Keep a 270 g battery in its tray when a small robot is carried at any angle, and carry the battery's fuse holder as well. Take the battery's centre in plan and the deck's surface as datum. The battery is 42 mm long and 51 mm wide, and its top is 61 mm up. The tray's wall reaches 23.1 mm behind the centre and 19 mm up. M3 threads in the deck lie 34.9 mm behind, 6.5 and 14.5 mm inboard. The terminals stand 17 mm outboard, 13 mm ahead and behind, with leads leaving 11 mm inboard from them. The fuse holder is 10 x 18 mm with one M3 ear, 9.5 mm behind and 6 mm outboard of its middle, and must be within a 20 mm lead of the front terminal. One a year.

The terminals occupy the outboard half of the battery's top, so the hold-down comes over the inboard half from behind. A steel strip 16 mm wide and 2 mm thick does it with two right-angle bends: a foot on the deck, an upright 0.3 mm behind the tray, and a 25 mm lip over the battery.

The lip stands 2 mm above the case. A 3 mm foam pad squeezed into that gap holds the battery without scratching it and absorbs differences in height.

Upside down, the battery's 2.7 N acts 35 mm from the foot screws. That is 94 N mm, or about 15 MPa across the two 3.4 mm holes. The battery's centre lies 2.5 mm outside the strip's edge, so the tray's wall must stop it tilting; that needs a test.

The lip's top is a ready shelf for the fuse holder, so it gets one M3 thread there. The strip is laser cut, bent, tapped and painted.

The part in CadQuery (millimetres):

```python
"""Battery clamp.

The origin is the foot's rear inboard corner on the deck, 38.9 mm behind and 18.5 mm inboard of the battery's centre.
x points outboard, y forward and z up. BATTERY, FUSE and REAR_DECK_Z are places on the robot, whose front is at -x.
"""

import cadquery as cq

CLEAR_M3 = 3.4
REAR_DECK_Z = 63
STRIP_T, STRIP_BEND_R = 2, 2
BATTERY = (42, 55.5)
BATTERY_SIZE = (42, 51, 51)
TRAY_FLOOR = 10
BATTERY_Z = REAR_DECK_Z + TRAY_FLOOR
TRAY_PLAY = 0.3
TRAY_WALL = 1.8
CLAMP_W, CLAMP_Y, CLAMP_FOOT, CLAMP_LIP = 16, 53, 11.5, 25
CLAMP_GAP = 2
CLAMP_RISE = BATTERY_Z + BATTERY_SIZE[2] + CLAMP_GAP - REAR_DECK_Z - STRIP_T - 2 * STRIP_BEND_R
CLAMP_HOLES = [(4, 4), (12, 4)]
CLAMP_TOP = BATTERY_Z + BATTERY_SIZE[2] + CLAMP_GAP + STRIP_T
FUSE = (41, 39)
FUSE_TAB = (9.5, 6)
# The clamp's origin on the robot, where its y axis points toward -x
CLAMP_PLACE = (BATTERY[0] + BATTERY_SIZE[0] / 2 + 2 * TRAY_PLAY + TRAY_WALL + STRIP_T + STRIP_BEND_R + CLAMP_FOOT, CLAMP_Y - CLAMP_W, REAR_DECK_Z)
FUSE_THREAD = (
    FUSE[1] + FUSE_TAB[1] - CLAMP_PLACE[1],
    CLAMP_PLACE[0] - FUSE[0] - FUSE_TAB[0],
    CLAMP_TOP - CLAMP_PLACE[2],
)

outer_r = STRIP_BEND_R + STRIP_T

clamp = (
    cq.Workplane("YZ")
    # Underside, from the foot to the lip
    .hLine(CLAMP_FOOT)
    .tangentArcPoint((outer_r, outer_r))
    .vLine(CLAMP_RISE)
    .tangentArcPoint((STRIP_BEND_R, STRIP_BEND_R))
    .hLine(CLAMP_LIP)
    .vLine(STRIP_T)
    # Upper side, back to the foot
    .hLine(-CLAMP_LIP)
    .tangentArcPoint((-outer_r, -outer_r))
    .vLine(-CLAMP_RISE)
    .tangentArcPoint((-STRIP_BEND_R, -STRIP_BEND_R))
    .hLine(-CLAMP_FOOT)
    .close()
    .extrude(CLAMP_W)
)

clamp = (
    clamp.copyWorkplane(cq.Workplane("XY", origin=(0, 0, STRIP_T)))
    .pushPoints(CLAMP_HOLES)
    .hole(CLEAR_M3, STRIP_T)
)

clamp = (
    clamp.copyWorkplane(cq.Workplane("XY", origin=FUSE_THREAD))
    .hole(3, STRIP_T)  # M3, for the fuse holder
)

result = clamp
```
